A cam lock sits in the front wall of a cabinet's top, which is only 0.8 mm sheet steel, and needs backing there. The wall is 40 mm high outside, with a fold of 0.8 mm inside radius along both edges, so 36.8 mm of its inner face is flat; the lock's axis is at mid-height. The lock's body is 19 mm in diameter with two flats 16 mm apart, left and right, and its nut, 22 across flats, tightens against the backing. A forced key puts about 100 N up or down on a crank pin 49 mm behind the wall, which tilts the lock. The backing is welded in before the cabinet is painted; 20,000 are needed a year.

The tilting moment is 100 N x 49 mm = 4.9 Nm. A nut 22 mm across would press that into the middle of a thin wall. The backing has to carry it up and down to the folds, where the wall is stiff.

A flat plate 50 x 36 x 2 mm does this. At 36 mm it fills the wall's flat height with 0.4 mm to spare at each edge, and over that height the moment becomes a couple of about 4900 / 36 = 136 N.

The hole repeats the lock's shape with 0.2 mm of play all round: 19.4 mm in diameter, 16.4 across the flats. The flats stop the body from turning with the key, now in 2.8 mm of steel and not in 0.8. The corners have 2 mm radii. It is mild steel S235, blanked and pierced in one stroke, welded in and coated with the cabinet.

CAD program (CadQuery, mm):

```python
"""Lock plate."""

import cadquery as cq

PLAY = 0.2
LOCK_FACE_D = 22
LOCK_D = 19
LOCK_AF = 16
PLATE_W, PLATE_H, PLATE_T = 50, 36, 2


def lock_hole():
    flats = cq.Workplane("XY").rect(LOCK_AF + 2 * PLAY, LOCK_FACE_D).extrude(PLATE_T)
    return cq.Workplane("XY").circle(LOCK_D / 2 + PLAY).extrude(PLATE_T).intersect(flats)


plate = (
    cq.Workplane("XY")
    .rect(PLATE_W, PLATE_H)
    .extrude(PLATE_T)
    .edges("|Z")
    .fillet(PLATE_T)
    .cut(lock_hole())
)

result = plate
```
